- A ring on a motor's signal socket that keeps water out of the plugged connection (IP67).
- Datum: the shoulder it rests on, z outward.
- Collar through the ring: 7.6 × 12, corner radius 2, rising to z 3.5.
- Shoulder: 8.6 × 13, corner radius 2.5.
- The plug's hood slides over the collar from outside and closes on the ring. The ring must stand at least 0.3 proud of the shoulder all round.
- It must stay on the collar when the plug is pulled, without glue.
- Coolant splash, repeated plugging.
- 30 000 a year, one on each motor.

With no glue allowed, the ring has to hold by its own stretch. Its opening is 7.3 × 11.7 mm, 0.3 mm under the collar each way, which stretches it by nearly 3 %. Silicone takes that lastingly when dry, but it doesn't suit the coolant: oil in the splash swells it, and 8 % more volume makes the ring 2.6 % longer, which uses up nearly all the stretch that holds it. So the ring is moulded in FKM, which withstands oil and takes the same stretch.

Outside it measures 9.2 × 13.6 mm as moulded. The wall is 0.95 mm thick, so on the collar it stands about 0.4 mm proud of the shoulder, more than the hood needs.

It is 1.2 mm high. The two outer edges are rounded by 0.5 mm, so the hood rides over the ring instead of pushing it off or cutting it. The inner edges stay square and sit flat on collar and shoulder. The compression mould parts near half height, where the rounding begins.

CAD program (OpenSCAD, mm):

```openscad
// Plug seal. The green ring of FKM, 0.3 under the encoder socket's collar so that it clings; z = 0 in its middle.

$fn = 96;

signal_collar = [7.6, 12];
plug_seal_cord = 1.2;

outer = [signal_collar[0] + 1.6, signal_collar[1] + 1.6];
outer_radius = 2.8;
inner = [signal_collar[0] - 0.3, signal_collar[1] - 0.3];
inner_radius = 1.85;
edge_radius = 0.5;

module rounded_rectangle(size, r) {
    offset(r = r)
        square([size[0] - 2 * r, size[1] - 2 * r], center = true);
}

// A disc with rounded rims, centred on z = 0.
module rounded_disc(r, h, fillet) {
    rotate_extrude()
        hull() {
            translate([0, -h / 2])
                square([r - fillet, h]);
            for (y = [-1, 1])
                translate([r - fillet, y * (h / 2 - fillet)])
                    circle(r = fillet);
        }
}

difference() {
    hull()
        for (x = [-1, 1], y = [-1, 1])
            translate([x * (outer[0] / 2 - outer_radius), y * (outer[1] / 2 - outer_radius), 0])
                rounded_disc(outer_radius, plug_seal_cord, edge_radius);
    linear_extrude(height = 2 * plug_seal_cord, center = true)
        rounded_rectangle(inner, inner_radius);
}
```
